A robot cleaner's brush roller needs a core that carries its sweeping elements. Two TPE blades are moulded over it, opposite each other, with a 3.5 mm wide collar at each end; midway between them run two rows of 20 nylon tufts, 2.5 mm thick, each wedged in by a wire anchor. Blades and rows form a V, turning 36 degrees from the middle to each end. The finished roller is 39 mm across, and the core fills the 136 mm between its end plugs' flanges. Each plug enters 10 mm, is 14.3 mm across, and has two opposite keys, 3 mm wide and 7.5 mm long, that reach 8.3 mm from the axis, in line with the blades' ends. They are glued in. The roller runs at 1,250 rpm, and a jam brings 0.25 N m. 200,000 a year.

ABS is stiff, takes glue and can be drilled cleanly. The core is moulded as a tube, 21 mm across, with a bore that tapers inward from 14.4 mm at the ends, so the wall is 3.3 to 4 mm. A solid bar would sink and warp. The bore comes from both ends and leaves a 2 mm disc in the middle, which stiffens the tube.

Slots 8 mm deep take the plugs' keys. In a jam each key carries 0.25 / (2 × 0.0078) = 16 N on about 8 mm², only 2 MPa.

The 40 tuft holes point in many directions, which would need as many slides, so they are drilled after moulding. They are 2.5 mm across, 6.6 mm apart and 2.2 mm deep before the drill's point. That point leaves only about 0.4 mm over the bore near the ends, so drilling depth must be held closely. The last hole ends just short of the blades' collar.

The part in CadQuery (millimetres):

```python
"""Roller core."""

import math
import cadquery as cq

DRAFT = 0.6
CORE_D = 21
CORE_BORE = 14.4
CORE_X = 68
TWIST = 36
TUFTS = 10
TUFT_PITCH = 6.6
SIDES = (1, -1)


def polar(angle, r, about=(0, 0)):
    return (about[0] + r * math.cos(math.radians(angle)), about[1] + r * math.sin(math.radians(angle)))


TUFT_D, TUFT_ROOT = 2.5, CORE_D / 2 - 2.2
TUFT_PLACES = [(s * z, row + 90 + TWIST * (z / CORE_X - 0.5)) for row in (0, 180) for z in (TUFT_PITCH * (k + 0.5) for k in range(TUFTS)) for s in SIDES]


def radial(z, angle):
    return cq.Plane(origin=(0, 0, z), xDir=(0, 0, 1), normal=(*polar(angle, 1), 0))


def plug_keys(play=0):
    """Both keys as one bar across the bore, narrowing inward from the end of the core."""
    return (
        cq.Workplane("XY", origin=(0, 0, -CORE_X))
        .transformed(rotate=(0, 0, TWIST / 2))
        .rect(CORE_BORE + 2 * (1.1 + play), 3 + 2 * play)
        .extrude(8, taper=DRAFT)
    )


def roller_tube():
    bore = (
        cq.Workplane("XY", origin=(0, 0, -CORE_X))
        .circle(CORE_BORE / 2)
        .extrude(CORE_X - 1, taper=DRAFT)
        .union(plug_keys(0.05))
    )
    return (
        cq.Workplane("XY")
        .circle(CORE_D / 2)
        .extrude(CORE_X, both=True)
        .cut(bore)
        .cut(bore.mirror("XY"))
    )


drill = (
    cq.Workplane("XZ")
    .polyline([(0, TUFT_ROOT - 0.3 * TUFT_D), (TUFT_D / 2, TUFT_ROOT), (TUFT_D / 2, CORE_D), (0, CORE_D)])
    .close()
    .revolve(360, (0, 0, 0), (0, 1, 0))
    .val()
)
tufts = cq.Compound.makeCompound([drill.moved(radial(*at).location) for at in TUFT_PLACES])

result = roller_tube().cut(cq.Workplane(obj=tufts))
```
